- Lifts two moulded knobs out of a lower mould at once, by two pins of 8 mm.
- Datum: the middle of the mould's underside. The pins stand 35 mm to either side, are 60 mm long and slide in holes of 8.03 mm in the mould.
- The part works in a pocket in the underside, 100 x 44 mm with corners of 10 mm radius and 24.7 mm deep. It rests on the table below and rises 12 mm.
- A spring of 14 mm diameter presses on its middle from above and returns it.
- A 20 mm rod pushes its middle from below, with up to 8.8 kN if the knobs stick.
- The mould is warm, and the part moves once in every second shot.
- 24 a year.

If both knobs stick, the rod pushes in the middle and the pins hold back 35 mm to each side. That is bending, so thickness matters most. The pocket's depth less the 12 mm stroke leaves 12.7 mm, and I use all of it.

At 40 mm wide, the plate sees at most 4,400 N x 35 mm / 1,075 mm³ = 143 N/mm². C45 bears that without hardening, and its face stands up to the rod's knocks.

The outline is 96 x 40 mm, 2 mm clear of the pocket all round, so the pins alone guide it. They would jam if their spacing were off by a few hundredths. I therefore laser cut the outline only, lay the plate in its own mould's pocket, and drill and ream through the mould's pin holes. The holes come out 0.02 mm under the pins, which are pressed in. Each plate then belongs to its mould and can't be exchanged.

The part in CadQuery (millimetres):

```python
"""Ejector plate."""

import cadquery as cq

T13 = 12.7
PRESS_FIT = 0.02
INSERT_D = 8
HOLDER_R = 35
EJECTOR_PLATE = (96, 40)

plate = cq.Workplane("XY").rect(*EJECTOR_PLATE).extrude(T13).edges("|Z").fillet(8)
inserts = (
    cq.Workplane("XY")
    .pushPoints([(-HOLDER_R, 0), (HOLDER_R, 0)])
    .circle((INSERT_D - PRESS_FIT) / 2)
    .extrude(T13)
)

result = plate.cut(inserts)
```
